On top of a mist disinfection robot a 3 mm plastic deck has to be held down round the mist tube, and come off by hand or with a strap wrench when the tank needs attention; 200 of these fastenings are needed a year. A fixed plastic sleeve, on whose 102 mm shoulder the deck rests, comes up through the deck's 97 mm hole with an outside thread of 96 x 2 mm, which ends 12 mm above the deck. The tube, 80 mm in diameter, passes through the middle and is pulled out upward, the deck is flat only within a circle of 136 mm, and settled mist wets the part, which is in full view.

A nut on the sleeve's thread clamps the deck without any loose screws. Its foot is 134 mm across and so stays on the flat part of the deck.

The thread is 12 mm long, followed by a 4 mm relief, so the nut tightens on the deck before it meets the end of the sleeve. Above that the bore narrows to 90 mm. This lip hides the sleeve's thread and leaves the tube 5 mm all round.

The outside is a cone that falls from 102 mm at the top to the foot, so that settled mist runs off. Six flats, 126 mm apart, cut into its lower part and give a hand or strap its grip.

I turn it from hollow ABS bar and mill the flats. A mould with an unscrewing core for a 96 mm thread would not pay at 200 a year.

CAD program (build123d, mm):

```python
"""Collar. A nut with six flats that clamps the deck on the sleeve's shoulder."""

from build123d import *

COLLAR_D, COLLAR_FLATS, COLLAR_TOP_D, COLLAR_BORE, COLLAR_H, COLLAR_EDGE = 134, 126, 102, 90, 18, 3
COLLAR_THREAD = 96
COLLAR_THREAD_L = 12
COLLAR_RELIEF = 4


def rounded(plane, points):
    """A polygon from (x, y, corner radius) points."""
    with BuildSketch(plane) as outline:
        with BuildLine():
            Polyline(*[p[:2] for p in points], close=True)
        make_face()
        for x, y, radius in points:
            if radius:
                fillet(outline.vertices().sort_by_distance((x, y, 0))[0], radius)
    return outline.sketch


def half_section(*points):
    """A section of (radius, z) points, to be revolved about z."""
    return rounded(Plane.XZ, [(*p, 0)[:3] for p in points])


thread, top = COLLAR_THREAD / 2, COLLAR_THREAD_L + COLLAR_RELIEF
with BuildPart() as collar:
    revolve(half_section((thread, 0), (COLLAR_D / 2, 0), (COLLAR_D / 2, COLLAR_EDGE), (COLLAR_TOP_D / 2, COLLAR_H),
                         (COLLAR_BORE / 2, COLLAR_H), (COLLAR_BORE / 2, top), (thread, top)))
    with BuildSketch():
        RegularPolygon(COLLAR_FLATS / 2, 6, major_radius=False)
    extrude(amount=COLLAR_H, mode=Mode.INTERSECT)

result = collar.part
```
